Front half of a pet camera's inner frame. Positions (x, z) in mm from the underside's middle; y rearward.

1. Meets the rear half at y 0. Screws arrive from behind at (-44, 110), (59.5, 56), (-44, 62), (-44, 14.5), (-24, 78), (19, 112), (59.5, 78).
2. Carries the main board, back at y -16.8: (-55, 21), (-16, 21), (-55, 113), (-24, 113). Two screw heads, 4.2 mm wide and 1.8 mm high, stand out behind it at (-43.3, 31.4), (-23.3, 31.4).
3. Heat sink, back at y -21.1: (-6, 67), (-6, 85), (10, 76).
4. Front panel, back at y -29.6: (-54.5, 11), (57, 11), (-54.5, 36), (57, 34).
5. At y -16, base screws enter at z 5.6, x -53, -33, 61; a deck screw at z 121.3, x 18.5.
6. Steadies two 24.4 mm motors at y 0: upright, ending at (0, 62); along x, ending at (-58, 38.2).
7. Guides 25 mm treats from x 48 above, where they fall through a 29 mm square hole in the shell's deck, to x 36 at z 50, past three light beams at z 80, x 28.1, 36.1, 44.1. Carries the beams' emitter board, back at y -19.6: (27.1, 70), (45.1, 70).
8. Throwing forces stay in the rear half.
9. 60,000 a year.
10. Carries a stuck-on antenna, 32 x 9 mm, on the plate's front at (34, 105), and props the side grille's front edge, which ends at x -69, at z 33 and 65.4.

Many seats at different depths, most of them facing forward, suit one injection moulding. PC-ABS is tough enough for thread-forming screws and stays flat.

A 2.5 mm plate at y -13.5 to -16 ties everything together, with walls back to the joint. The seats are bosses on it: 0.8 mm high for the main board, 5.1 mm for the heat sink and 13.6 mm for the panel. Two of the panel's posts end in spigots that locate it.

Two of the rear screws' bosses carry 5.2 mm pins, 1 mm high, which line up the halves. Ribs 1.8 mm thick hold the motors' far ends in 25 mm beds.

This half gives the treats' chute 13.5 mm of depth. With as much behind the joint, a 25 mm treat has 2 mm to spare, or 1 mm in the foot, which leans forward. The deck's 29 mm hole reaches 14.5 mm from the joint, so a square top edge on the chute would leave a 1 mm ledge, on which a treat can catch. A bevel 1.5 mm deep and 4 mm high, as wide as the hole, takes the edge back to y -15, 0.5 mm clear of the hole. It leaves the plate 1 mm thick at the very top. The rear half has the same ledge; its designer is asked for the same bevel, from y 13.5 out to y 15. Wings reach forward to stiffen the plate.

Walls have 0.5° draft toward the joint or the front. Only the upright screw bosses at foot and top need slides. Inside corners are R1.2 at walls and R0.6 at ribs.

The part in build123d (millimetres):

```python
"""Front chassis."""

import math
from build123d import *

WIDTH = 145.1
DEPTH = 73.2
SIDE, FRONT = WIDTH / 2, -DEPTH / 2
SEAM = 135.3
DRAFT, GAP = 0.5, 0.2
WALL_ROOT, RIB_ROOT = 1.2, 0.6  # inside radii of mouldings: half the wall between walls, a quarter at ribs and bosses
DECK = 121.3
SPOUT_X = 48.2
DROP = 29
PANEL_TOP = 49.3
PANEL_BACK = FRONT + 2
PANEL_RIM_END = FRONT + 7
OPTICS_Z = 31.4
LENS_X = -33.3
SILL = 17
PANEL_SCREWS = [(-54.5, 11), (57, 34), (-54.5, 36), (57, 11)]
POST_D = 5
SPIGOT = 0.8
VENT_BACK = -SIDE + 2
CHASSIS_FOOT = 5.6
BASE_SCREWS_X, DECK_SCREWS_X = (-53, -33, 61), (18.5, -36)
INNER, PLATE, RIB, WEB, OVERSIZE = 13.5, 16, 2.5, 1.8, 6
CHASSIS_LEFT, CHASSIS_RIGHT, CHASSIS_LOW, CHASSIS_HIGH = -61, 68.5, 6.2, 120.8
BAY_LEFT, BAY_RIGHT, BAY_TOP, CAM_BAY, WING, WING_X, SHORT_WING = -12.5, 53.5, 50.3, (10, 62), 32.8, 56, 26
CLOSING_SCREWS = [(-44, 110), (59.5, 56), (-44, 62), (-44, 14.5), (-24, 78), (19, 112), (59.5, 78)]
SHORT_WINGS_Z = (22.5, 48, 66, 90, 110)
TIE_WEB_Z = 111.5
GRILLE_PROPS_Z = (33, 65.4)
CRADLE_X = -50
CRADLE_Z = 70
CHUTE_BENDS, CHUTE_KNEE, CHUTE_LEAN, BARRIER_Z, BEAM_PITCH, BARRIER_FACE = ((96, CHASSIS_HIGH), (84, 114)), 67, 4.6, 80, 8, 19.6
CHUTE_BEVEL = (1.5, 4)  # depth and height
FEED_FACE = CHASSIS_HIGH - RIB
SHELF = 14
SLOPE = 14
CREST = PANEL_BACK
TUBE_LEFT = 20
TUBE_RIGHT = 52.2
TUBE_WALL = 2
BARREL_X = (TUBE_LEFT + TUBE_RIGHT) / 2
PIN_S = 30.5
PIN_H = 18.5
PIN = (4, 12)
BASE_R = 10.5
CAM = (PIN_S - PIN[0] / 2, PIN_H + BASE_R)
MAIN_X = (-59, -11)
MAIN_Z = (16.4, 117)
MAIN_BACK = -16.8
MAIN_SCREWS = [(-55, 21), (-16, 21), (-55, 113), (-24, 113)]
HOLDER_SCREWS = [(LENS_X + x, OPTICS_Z) for x in (-10, 10)]
SINK_BACK = -21.1
SINK_SCREWS = [(-6, 67), (-6, 85), (10, 76)]
BARRIER_SCREWS = [(x, -10) for x in (-9, 9)]
BEAMS = [(k * BEAM_PITCH, 0) for k in (-1, 0, 1)]
ANTENNA = (34, 105)
CASE_SCREW = (2.9, 9.5, 5.5, 2.4)
BOARD_SCREW = (2.2, 6.5, 4.2, 1.8)
MOTOR_CAN = (24.4, 31)
CUT, STANDING = Mode.SUBTRACT, (Align.CENTER, Align.CENTER, Align.MIN)


def tan(degrees):
    return math.tan(math.radians(degrees))


def polar(r, degrees, about=(0, 0)):
    return about[0] + r * math.cos(math.radians(degrees)), about[1] + r * math.sin(math.radians(degrees))


def span(middle, size):
    return middle - size / 2, middle + size / 2


def sloped(s, h):
    """The y and z of a point of the launcher."""
    return polar(h, 90 - SLOPE, polar(s, -SLOPE, (CREST, SILL)))


def across(axis, at):
    """The sketch plane square to an axis; it shows (y, z), (x, z) or (x, y)."""
    return {"x": Plane.YZ.offset(at), "y": Plane.XZ.offset(-at), "z": Plane.XY.offset(at)}[axis]


def drafted(sketch, to, angle=DRAFT, mode=Mode.ADD):
    """Extrudes a sketch as far as the coordinate `to`, its walls leaning in by the draft angle."""
    solids = []
    for face in sketch.sketch.faces():
        axis = Vector([abs(round(v)) for v in face.normal_at()])
        way = axis * (to - face.center().dot(axis))
        seat = Plane(face.center(), z_dir=way)
        flat = seat.to_local_coords(face)
        flat = flat if flat.normal_at().Z > 0 else -flat
        solid = Solid.extrude_taper(flat, (0, 0, way.length), angle) if angle else Solid.extrude(flat, (0, 0, way.length))
        solids.append((solid if solid.center().Z > 0 else solid.mirror(Plane.XY)).moved(seat.location))
    add(solids, mode=mode)


def block(axis, start, end, u, v, angle=DRAFT, mode=Mode.ADD, radius=0.0):
    """A rectangular pad or pocket over the ranges u and v."""
    with BuildSketch(across(axis, start)) as sketch:
        with Locations((sum(u) / 2, sum(v) / 2)):
            Rectangle(abs(u[1] - u[0]), abs(v[1] - v[0]))
        if radius:
            fillet(sketch.vertices(), radius)
    drafted(sketch, end, angle, mode)


def prism(axis, start, end, corners, angle=DRAFT, mode=Mode.ADD, radius=0.0):
    """A pad or pocket with a polygon's outline."""
    with BuildSketch(across(axis, start)) as sketch:
        Polygon(*corners, align=None)
        if radius:
            fillet(sketch.vertices(), radius)
    drafted(sketch, end, angle, mode)


def rounds(axis, start, end, spots, d, angle=DRAFT, mode=Mode.ADD):
    """Round bosses or pockets."""
    plane, depth = across(axis, start), abs(end - start)
    way = Vector([abs(v) for v in plane.z_dir]) * (end - start)
    with Locations([Plane(plane.from_local_coords(spot), z_dir=way) for spot in spots]):
        if angle:
            Cone(d / 2, d / 2 - depth * tan(angle), depth, align=STANDING, mode=mode)
        else:
            Cylinder(d / 2, depth, align=STANDING, mode=mode)


def holes(axis, start, end, spots, d, lead=0.0):
    """Plain holes, with a lead-in chamfer at their start."""
    rounds(axis, start, end, spots, d, 0, CUT)
    if lead:
        rounds(axis, start, start + math.copysign(lead, end - start), spots, d + 2 * lead, 45, CUT)


def pilots(axis, start, end, spots, screw):
    """Cored holes for thread-forming screws."""
    d = round(0.8 * screw[0], 1) + 0.06
    rounds(axis, start, end, spots, d, DRAFT, CUT)
    rounds(axis, start, start + math.copysign(0.35, end - start), spots, d + 0.6, 45, CUT)


def bosses(axis, start, end, spots, d, angle=DRAFT, root=RIB_ROOT):
    """Round bosses with a radius at the root."""
    plane, height = across(axis, start), abs(end - start)
    way = Vector([abs(v) for v in plane.z_dir]) * (end - start)
    with BuildPart(mode=Mode.PRIVATE) as boss:
        turned([(0, -0.5), (d / 2 + root, -0.5), (d / 2 + root, 0), (d / 2, 0, root), (d / 2 - height * tan(angle), height), (0, height)])
    with Locations([Plane(plane.from_local_coords(spot), z_dir=way) for spot in spots]):
        add(boss.part)


def round_inside(piece, radius, where=lambda middle: True, room=False):
    """Rounds the sharp inside corners that a piece has so far, or those that a room will leave in it; `where` chooses among them by their middles."""
    normals, sense = {}, 1 if room else -1
    for face in piece.faces():
        for edge in face.edges():
            normals.setdefault(edge, []).append(face.normal_at(edge @ 0.5))
    fillet([edge for edge, sides in normals.items() if sense * sides[0].cross(sides[-1]).dot(edge % 0.5) > 0.45 and where(edge @ 0.5)], radius)


def turned(corners, mode=Mode.ADD):
    """A polygon of (r, z), revolved about z; a third number rounds its corner."""
    with BuildSketch(Plane.XZ) as sketch:
        Polygon(*[corner[:2] for corner in corners], align=None)
        for r, z, radius in (corner for corner in corners if len(corner) > 2):
            fillet(sketch.vertices().sort_by_distance((r, z))[0], radius)
    revolve(sketch.sketch, Axis.Z, mode=mode)


def deck_screws():
    return list(zip(DECK_SCREWS_X, (-PLATE, PLATE)))


def base_screws():
    return [(x, y) for x in BASE_SCREWS_X for y in (-PLATE, PLATE)]


def barrier_spots(spots):
    """The x and z of places on the light barrier's boards."""
    return [(BARREL_X + x, BARRIER_Z + z) for x, z in spots]


def chute_outline(wall):
    """The way down from the deck to the launcher's throat."""
    low, high = span(BARREL_X, TUBE_RIGHT - TUBE_LEFT - 2 * TUBE_WALL - 0.6 + 2 * wall), span(SPOUT_X, DROP + 0.6 + 2 * wall)
    foot, top = BAY_TOP - OVERSIZE - 2 * wall, CHASSIS_HIGH + (0 if wall else OVERSIZE)
    high = high[0], CHASSIS_RIGHT - RIB + 0.9 * wall
    (left_low, left_high), (right_low, right_high) = CHUTE_BENDS
    lean = wall / 5
    return [(low[0], foot), (low[1], foot), (low[1], right_low - lean), (high[1], right_high - lean), (high[1], top), (high[0], top),
            *([] if wall else [(high[0], left_high)]), (low[0], left_low + lean)]


def chute_lean(y, z):
    """The point at height z of a face that leans forward from y at the chute's knee: treats drop clear of the paddle at its shortest draw."""
    return y - CHUTE_LEAN * (CHUTE_KNEE - z) / (CHUTE_KNEE - BAY_TOP), z


def chute_foot(y, width, foot, start, radius=0.0):
    """A wedge from `start` to a leaning face through y, by which the outside of the chute's foot follows its inside."""
    toe, tip = chute_lean(y, foot), chute_lean(y, CHUTE_KNEE + 3)
    with BuildPart(mode=Mode.PRIVATE) as wedge:
        block("y", start, toe[0] - 1, span(BARREL_X, width), (foot, CHUTE_KNEE + 2), 2, radius=1.25 * radius)
        prism("x", 0, SIDE, [tip, toe, (start, foot), (start, tip[1])], 0, Mode.INTERSECT)
        if radius:
            round_inside(wedge, radius, lambda at: at.Y < start - 0.1, room=True)
    return wedge.part


def chute_room(way):
    inner, foot = way * INNER, BAY_TOP - OVERSIZE - 1
    with BuildPart(mode=Mode.PRIVATE) as room:
        prism("y", 0, way * SHORT_WING, chute_outline(0), radius=2)
        prism("x", 0, SIDE, [(inner, CHUTE_KNEE), chute_lean(inner, foot), (0, foot), (0, SEAM), (inner, SEAM)], 0, Mode.INTERSECT)
        round_inside(room, WALL_ROOT, lambda at: at.Y * way > 1, room=True)
    return room.part


def chassis_walls(way):
    """What both halves share: a plate with a room on each side of the chute, and wings that back the shell's walls. way is -1 in front and 1 behind.
    They run past the half's outline, which trims them."""
    inner, outer, left, right = way * INNER, way * PLATE, CHASSIS_LEFT - OVERSIZE, CHASSIS_RIGHT - RIB
    low, high = CHASSIS_LOW + RIB, CHASSIS_HIGH - RIB
    block("y", outer, 0, span(0, WIDTH + 4 * OVERSIZE), (-2 * OVERSIZE, SEAM + OVERSIZE), 0)
    with BuildSketch(across("y", 0)) as rooms:
        Polygon((left, low), (right, low), (right, high), (CHASSIS_LEFT + RIB, high), (CHASSIS_LEFT + RIB, 105), (left, 105), align=None)
        with BuildSketch(mode=CUT):
            Polygon(*chute_outline(RIB), align=None)
        fillet(rooms.vertices(), WALL_ROOT + 0.1)
    drafted(rooms, inner, mode=CUT)
    block("y", outer, way * WING, (-WING_X, WING_X), (high, high + OVERSIZE))
    block("y", outer, way * WING, (WING_X - RIB, WING_X), (BAY_TOP, high + OVERSIZE))
    block("y", outer, way * WING, (TUBE_LEFT - 1.5, WING_X), (PANEL_TOP - 6 if way < 0 else 0, BAY_TOP + RIB))


def chassis_ribs(way):
    """Cradles round the far ends of both motors, short wings, and webs that tie the screw bosses to the walls."""
    inner, outer, right = way * INNER, way * PLATE, CHASSIS_RIGHT
    block("y", inner, way * 4, span(0, MOTOR_CAN[0] + 3), span(CRADLE_Z, WEB))
    block("y", inner, way * 4, span(CRADLE_X, WEB), span(sloped(*CAM)[1], MOTOR_CAN[0] + 3))
    for z in SHORT_WINGS_Z:
        block("y", outer, way * SHORT_WING, (WING_X - 1, right - 1), span(z, WEB))
    block("y", inner, way * 1.5, (CHASSIS_LEFT + 1, -SHELF - 2), span(TIE_WEB_Z, WEB))
    for x, z in CLOSING_SCREWS:
        if x > BAY_RIGHT:
            block("y", inner, way * 1.5, (x, right - 1), span(z, WEB))


def chassis_outline(way):
    """The half's outline, with the bays for the launcher and its cam; it is drafted both ways from the plate's outer face."""
    (cam_right, cam_top), left, right, low, high = CAM_BAY, CHASSIS_LEFT, CHASSIS_RIGHT, CHASSIS_LOW, CHASSIS_HIGH
    corners = [(left, low), (BAY_LEFT, low), (BAY_LEFT, cam_top), (cam_right, cam_top), (cam_right, BAY_TOP), (BAY_RIGHT, BAY_TOP), (BAY_RIGHT, low),
               (right, low), (right, high), (left, high)]
    with BuildPart(mode=Mode.PRIVATE) as outline:
        for end in (0, way * WING):
            prism("y", way * PLATE, end, corners, radius=WALL_ROOT)
    return outline.part


def chassis_seats(way):
    """Beds for the motors; eyes and seats of the light barrier; bosses for the screws of the base plate and the shell's deck."""
    holes("z", *span(CRADLE_Z, 4), [(0, 0)], MOTOR_CAN[0] + 3 * GAP)
    holes("x", *span(CRADLE_X, 4), [sloped(*CAM)], MOTOR_CAN[0] + 3 * GAP)
    holes("y", way * PLATE, way * INNER, barrier_spots(BEAMS), 3.2)
    bosses("y", way * PLATE, way * BARRIER_FACE, barrier_spots(BARRIER_SCREWS), 4.8)
    pilots("y", way * BARRIER_FACE, way * (INNER + 0.7), barrier_spots(BARRIER_SCREWS), BOARD_SCREW)
    feet, head = ([p for p in spots if p[1] == way * PLATE] for spots in (base_screws(), deck_screws()))
    for seat, end, spots in ((CHASSIS_FOOT, CHASSIS_FOOT + 10.5, feet), (DECK, DECK - 10, head)):
        rounds("z", seat, end, spots, 6.2, 0)
        pilots("z", seat, seat + math.copysign(8.5, end - seat), spots, CASE_SCREW)


with BuildPart() as half:
    chassis_walls(-1)
    # Low wings back the panel's lugs
    block("y", -PLATE, PANEL_RIM_END + GAP, (TUBE_LEFT - 1.5, WING_X), (0, PANEL_TOP - 5))
    round_inside(half, WALL_ROOT)
    chassis_ribs(-1)
    block("y", -PLATE, PANEL_RIM_END + GAP, (-WING_X, RIB - WING_X), (0, MAIN_Z[0] - 0.8))
    for z in span(ANTENNA[1] - 1.5, 19):
        block("y", -PLATE, -WING, (MAIN_X[1] + 3, WING_X - 1), span(z, WEB))
    block("y", -PLATE, -WING, (TUBE_LEFT + 4, WING_X - 1), span(BARRIER_Z + 8, WEB))
    rounds("y", -INNER, 0, CLOSING_SCREWS, 6.4)
    round_inside(half, RIB_ROOT)
    add(chute_foot(-PLATE, TUBE_RIGHT - TUBE_LEFT, BAY_TOP + 0.1, -INNER))
    round_inside(half, WALL_ROOT, lambda at: abs(at.X - BARREL_X) < 1 and at.Z < CHUTE_KNEE - 1)
    add(chute_room(-1), mode=CUT)
    add(chassis_outline(-1), mode=Mode.INTERSECT)
    # Bevel at the chute's top, which leaves no ledge under the wider hole in the shell's deck
    deep, high = CHUTE_BEVEL
    inside, top = deep - INNER, CHASSIS_HIGH + high
    prism("x", *span(SPOUT_X, DROP), [(inside, CHASSIS_HIGH - 2 * high), (inside, top), (-INNER - 2 * deep, top)], 0, CUT)
    block("y", 0, -INNER, span(0, 2 * SHELF + 0.8), (FEED_FACE - 2, CHASSIS_HIGH + 1), mode=CUT)
    rounds("y", 0, 1, CLOSING_SCREWS[:2], 5.2, 3)
    pilots("y", 1, -INNER, CLOSING_SCREWS[:2], CASE_SCREW)
    pilots("y", 0, -INNER, CLOSING_SCREWS[2:], CASE_SCREW)
    # Seats for the main board and the heat sink
    bosses("y", -PLATE, MAIN_BACK, MAIN_SCREWS, 5)
    bosses("y", -INNER, -INNER + 4, MAIN_SCREWS, 4.8)
    pilots("y", MAIN_BACK, MAIN_BACK + 5.8, MAIN_SCREWS, BOARD_SCREW)
    bosses("y", -PLATE, SINK_BACK, SINK_SCREWS, 5)
    pilots("y", SINK_BACK, SINK_BACK + 5.5, SINK_SCREWS, BOARD_SCREW)
    holes("y", -PLATE, -INNER, HOLDER_SCREWS, BOARD_SCREW[2] + 0.8)
    # Posts for the front panel, tied to the low wings; the upper left one passes through the main board
    bosses("y", -PLATE, PANEL_RIM_END, PANEL_SCREWS, POST_D)
    rounds("y", PANEL_RIM_END, PANEL_RIM_END - SPIGOT + 0.1, PANEL_SCREWS[:2], POST_D - 1.15, 5)
    for spots, top in ((PANEL_SCREWS[:2], PANEL_RIM_END - SPIGOT + 0.1), (PANEL_SCREWS[2:], PANEL_RIM_END)):
        pilots("y", top, -PLATE - 4.5, spots, BOARD_SCREW)
    # Props behind the side grille's front edge
    for z in GRILLE_PROPS_Z:
        block("y", -PLATE, -INNER, (VENT_BACK + 1.5 + GAP, CHASSIS_LEFT + 1), span(z, 4))
    chassis_seats(-1)

result = half.part
```
